Each wrist joint of a picking arm needs its rear closed over the drive electronics, against dust, splashes and knocks, with a cover that a fitter can take off. The housing is an 84 mm barrel that ends in a plane tilted 9°; take the point where the barrel's axis meets it as datum. A foam gasket there must be pressed to 2 mm. Three posts with M3 threads, 5.2 deep, end 26.1 behind the datum on a radius of 34, at 60, 180 and 300° from the side on which the barrel is longest, and a 75 mm circuit board with its plugs reaches about 24 behind. The wrist works close to shelves and goods, so nothing should catch. We need 150 a year.

This is a thin cup with a slanted rim and three small bosses, 150 a year. A mould would cost more than the parts, so it is printed in black PA12, which is tough enough for knocks.

The wall is 2.5 all over. Outside it is flush with the 84 barrel, with the rear edge rounded 5 so that it slides off goods. Inside, 79 clears the board. The rim is cut parallel to the housing's tilted end and 2 mm from it when the cap sits on its posts. The posts, not the fitter's hand, so set the gasket's squeeze.

The cap ends 30 behind the datum, and its inner face at 27.5 clears the plugs. Bosses of 9 reach from the end wall to the posts at 26.1. Each screw head sits in a recess 6.4 wide and 2.5 deep, below the surface. Only 1.4 mm is left under the head, so a short M3 x 6 still goes 4.6 into its post without reaching the bottom of the thread.

The model, in OpenSCAD:

```openscad
// Small cap. The origin lies on the barrel's axis, 39 ahead of the datum, and z points away from the cap, whose end is so at z = -69.
// x points to the side on which the barrel is longest.

$fn = 96;
eps = 0.01;

GASKET_GAP = 2;
CAP_WALL = 2.5;
CAP_THREAD = 4.6;  // how far a cap's screws enter their standoffs
CLUTCH_T = 1.5;
COVER_RIM = 3.5;
POST_ANGLES = [60, 180, 300];
BOARD_T = 1.6;

barrel = 84;
front = 50;
rear = 39;
slant = 9;
cap_round = 5;
gear_out = 20;
gear_in = 35.5;
hub = 18;
post_r = 34;
lower_post = 25;
upper_post = 8;
cap_l = 6;

CLEAR = 3.4;  // M3
BUTTON_HEAD = 5.7;  // M3

// the heights of the stack from the output back to the cap
seat = front - gear_out;
input = seat - gear_in;
hub_end = input - hub;
cover_seat = hub_end - CLUTCH_T - 2;
board_z = cover_seat - COVER_RIM - lower_post;
cap_seat = board_z - BOARD_T - upper_post;
cap_land = cap_l - CAP_THREAD;
cap_end = cap_seat - cap_land - CAP_WALL;

r = barrel / 2;

module rod(d, z0, z1) {
    translate([0, 0, z0]) cylinder(d = d, h = z1 - z0);
}

// A round body from z = end up to z = top, with its lower edge rounded.
module rounded_barrel(r, end, top, rounding) {
    steps = 24;
    rotate_extrude($fn = 192)
        polygon(concat(
            [[0, top], [0, end]],
            [for (i = [0 : steps])
                let (a = -90 + 90 * i / steps)
                [r - rounding + rounding * cos(a), end + rounding + rounding * sin(a)]],
            [[r, top]]
        ));
}

// All that lies ahead of the slanted joint between housing and cap.
module ahead_of_joint() {
    translate([0, 0, -rear])
        rotate([0, slant, 0])
            translate([-barrel, -barrel, -GASKET_GAP])
                cube([2 * barrel, 2 * barrel, barrel]);
}

module at_posts() {
    for (a = POST_ANGLES)
        translate([post_r * cos(a), post_r * sin(a), 0])
            children();
}

difference() {
    union() {
        difference() {
            rounded_barrel(r, cap_end, 0, cap_round);
            rounded_barrel(r - CAP_WALL, cap_end + CAP_WALL, eps, cap_round - CAP_WALL);
            ahead_of_joint();
        }
        at_posts() rod(9, cap_end + 1, cap_seat);
    }
    at_posts() {
        rod(CLEAR, cap_end - eps, cap_seat + eps);
        rod(BUTTON_HEAD + 0.7, cap_end - eps, cap_seat - cap_land);
    }
}
```
